- Fork that carries a pitch joint of a robot's wheel limb. Datum: the mounting face, x = 0.
- Behind it: a gearmotor output, or an arm end with the same pattern: 14 mm centring recess (14.2 mm in the arm end), six M4 threads on a 30 mm circle.
- Pitch axis: x = 70 mm, parallel to the face.
- Between the cheeks: a link 72 mm square that needs 90 mm of width and swings 120 degrees either way. Its rear corners sweep a 41 mm radius. On the axle cap's side its bearing lug reaches to 1 mm from the cheek, and the lug's front corners sweep 47.5 mm.
- One cheek holds a steel gear hub: 17.96 mm boss, 6 mm long, four M4 threads on 26 mm, two 4 mm dowels on 28 mm reaching 5.5 mm into the cheek.
- The other guides a sliding axle cap of 14.96 mm.
- Load: 36 N m about the pitch axis, all through the hub.
- Dry laboratory. Two a year.

All the torque enters one cheek through two dowels: 36 / 0.028 = 1,290 N each, on 4 × 5.5 mm, or 58 MPa. Printed nylon yields below that, so I mill the fork from 6061-T6 and paint it black. Pilot and bores are masked, as paint would use up their 0.04 mm of play, and so are the faces against flange and hub, where it would creep and slacken the screws.

The cheeks are 8 mm thick and 40 mm high. In its own plane one cheek sees 36,000 / (8 × 40² / 6) = 17 MPa. The height has a ceiling: with the link at 120 degrees, the base's edge is 39 mm from the link's mid-plane, and the link needs 36.

The base is 13 mm thick, with screw heads sunk 4 mm out of the link's way. Inside corners have a 10 mm radius for the cutter. With the link at 120 degrees, its lug passes the corner beside the cap by 0.6 mm, so that corner can't grow. A 13.96 mm pilot centres the fork, with 0.04 mm of play in the gearmotor and 0.24 mm in the arm end. The cheeks are bored 18 and 15 mm for hub and cap. The dowel holes are reamed 3.98 mm with the hub screwed on, so the two stay a pair.

The part in build123d (millimetres):

```python
"""Arm yoke."""

import math
from types import SimpleNamespace as Sizes
from build123d import *

LEAD_IN = 0.5
LOCATE = 0.04  # across a pilot, boss or cap that a machined bore locates
SNUG = 0.2
FITTED = 4.2  # for M4 screws that carry a joint's torque
HEAD_ROOM = Sizes(d=7.6, depth=4)  # for an M4 cap screw's head
PILOT_LENGTH = 2
BODY_RATIO, BODY_SPEED = 100, 180  # two planetary stages on the nine axes that carry the body, and their degrees a second
MEDIUM = Sizes(name="Medium", side=60, corners=80, flange=8, pilot=56, pilot_length=8, nose=21, output=40, recess=14, bolt=5,
               bolt_circle=70, wall=8, waist=58, cone=(41, 55), length=65, taps=6, tap_circle=30, motor=40, motor_length=68.5,
               cap=8, access=(0, 50), watts=100, ratio=BODY_RATIO, rated=25, peak=36, speed=BODY_SPEED, grams=(320, 80, 560, 440))
CHEEK_IN, CHEEK_OUT = 45, 53
HUB_CIRCLE = 26
HUB_DOWEL = 4
HUB_DOWEL_CIRCLE = 28
HUB_DOWEL_SEAT = HUB_DOWEL - 0.02  # reamed through hub and cheek screwed together, and tight in both
YOKE_FILLET = 10  # inside the milled yokes
ARM_JOINT = Sizes(name="Arm", drive=MEDIUM, module=2, face=12, front=15.5, back=40, gear_hub=40, set_at=34, set_way=-1, set_length=12,
                  output=52, axle=12, bearing="6901", boss=30, boss_from=-14.5, hub=(44, 18 - LOCATE), axle_key=(33, 32), shaft_key=20,
                  reach=70, base=13, half=20, corner=(10, 9), nose=33, nose_corner=14, half_y=36, half_z=36, room=30.25,
                  yoke_screw=16, lug=(30, 31), open_to=37, open_y=-13, ties=(45, 95, 147), cap=15 - LOCATE, spacer=14.6, tunnel=56.2,
                  web_screws=(-5, 12), play=LOCATE, screw_hole=FITTED, rows=(2, 1))  # two bearings beside the gears, one in the lug
ADD, CUT, KEEP = Mode.ADD, Mode.SUBTRACT, Mode.INTERSECT
HERE = Location()
X, Y, Z = Vector(1, 0, 0), Vector(0, 1, 0), Vector(0, 0, 1)
SKETCH_PLANES = {"X": (Plane.YZ, X), "Y": (Plane.XZ, Y), "Z": (Plane.XY, Z)}


def point(frame, *xyz):
    return (frame * Pos(*xyz)).position


def way(frame, direction):
    return point(frame, direction) - frame.position


def facing(xyz, z_dir, x_dir=None):
    """A frame at xyz whose +z looks along z_dir."""
    return Plane(origin=xyz, z_dir=z_dir, x_dir=x_dir or (Y if abs(z_dir.X) > 0.5 else X)).location


def both(half):
    return -half, half


def polar(circle, count, first=0):
    turns = [math.radians(first + 360 * k / count) for k in range(count)]
    return [(circle / 2 * math.cos(t), circle / 2 * math.sin(t)) for t in turns]


def outline(points, radius=0):
    with BuildSketch() as sketch:
        Polygon(*points, align=None)
        if radius:
            fillet(sketch.vertices(), radius)
    return sketch.sketch


def circles(d, spots=((0, 0),)):
    with BuildSketch() as sketch, Locations(*spots):
        Circle(d / 2)
    return sketch.sketch


def slots(length, width, spots=((0, 0),), angle=0):
    with BuildSketch() as sketch, Locations(*spots):
        SlotOverall(length, width, rotation=angle)
    return sketch.sketch


def pad(axis, span, sketch, mode=ADD, at=HERE):
    """Extrudes a sketch along an axis. It is drawn in (y, z) for X, in (x, z) for Y and in (x, y) for Z."""
    (plane, along), (start, end) = SKETCH_PLANES[axis], sorted(span)
    extrude(at * Pos(along * start) * plane.location * sketch, amount=end - start, dir=way(at, along), mode=mode)


def pocket(axis, span, sketch, at=HERE):
    pad(axis, span, sketch, CUT, at)


def spin(profile, mode=ADD, at=HERE):
    """Revolves a profile of (radius, z) about the z axis of a frame."""
    revolve(at * Plane.XZ.location * outline(profile), axis=Axis.Z.located(at), mode=mode)


def holes(frames, d, depth):
    """Flat-bottomed holes that run down from each frame's origin."""
    with Locations(*frames):
        Cylinder(d / 2, depth, align=(Align.CENTER, Align.CENTER, Align.MAX), mode=CUT)


def seat(at, d, depth):
    """A bore with a lead-in, which runs down from the frame's origin."""
    r = d / 2
    spin([(0, 0), (r + LEAD_IN, 0), (r, -LEAD_IN), (r, -depth), (0, -depth)], CUT, at)


def pilot(at, d, play=SNUG):
    """A short spigot with a lead-in, which stands on the frame's origin."""
    r = (d - play) / 2
    spin([(0, 0), (r, 0), (r, PILOT_LENGTH - LEAD_IN), (r - LEAD_IN, PILOT_LENGTH), (0, PILOT_LENGTH)], at=at)


def output_taps(drive):
    return polar(drive.tap_circle, drive.taps)


def yoke_screws(joint):
    return [facing((0, 0, 0), X, Z) * Pos(u, v, 0) for u, v in output_taps(joint.drive)]


HUB_DOWELS = polar(HUB_DOWEL_CIRCLE, 2, 45)


def yoke_outline(joint, back=0, radius=0):
    """A fork on an output flange at x = 0, with the fixed gear's cheek at -y."""
    (gear_corner, lug_corner), end, base = joint.corner, joint.reach + joint.half, joint.base
    inner = [(base + gear_corner, -CHEEK_IN), (base, gear_corner - CHEEK_IN), (base, CHEEK_IN - lug_corner), (base + lug_corner, CHEEK_IN)]
    with BuildSketch() as fork:
        Polygon((-back, gear_corner + 5 + back - CHEEK_OUT), (gear_corner + 5, -CHEEK_OUT), (end, -CHEEK_OUT), (end, -CHEEK_IN), *inner, (end, CHEEK_IN),
                (end, CHEEK_OUT), (lug_corner + 5, CHEEK_OUT), (-back, CHEEK_OUT - lug_corner - 5 - back), align=None)
        if radius:
            fillet(fork.vertices().filter_by(lambda corner: any((Vector(corner) - spot).length < 0.01 for spot in inner)), radius)
    return fork.sketch


def yoke_body(joint, radius, pilot_play):
    pad("Z", both(joint.half), yoke_outline(joint, radius=radius))
    pad("Y", both(CHEEK_OUT), slots(2 * (joint.reach + joint.half), 2 * joint.half), KEEP)
    pilot(facing((0, 0, 0), -X), joint.drive.recess, pilot_play)
    screws = [screw * Pos(0, 0, joint.base) for screw in yoke_screws(joint)]
    holes(screws, joint.screw_hole, joint.base)
    holes(screws, HEAD_ROOM.d, HEAD_ROOM.depth)
    pocket("Y", both(CHEEK_OUT), circles(joint.screw_hole, polar(HUB_CIRCLE, 4)), Pos(joint.reach, 0, 0))
    for side, d in ((-1, joint.hub[1]), (1, joint.cap)):
        seat(facing((joint.reach, side * CHEEK_OUT, 0), side * Y), d + joint.play, CHEEK_OUT - CHEEK_IN)


with BuildPart() as fork:
    yoke_body(ARM_JOINT, YOKE_FILLET, LOCATE)
    pocket("Y", (-CHEEK_OUT, -CHEEK_IN), circles(HUB_DOWEL_SEAT, HUB_DOWELS), Pos(ARM_JOINT.reach, 0, 0))

result = fork.part
```
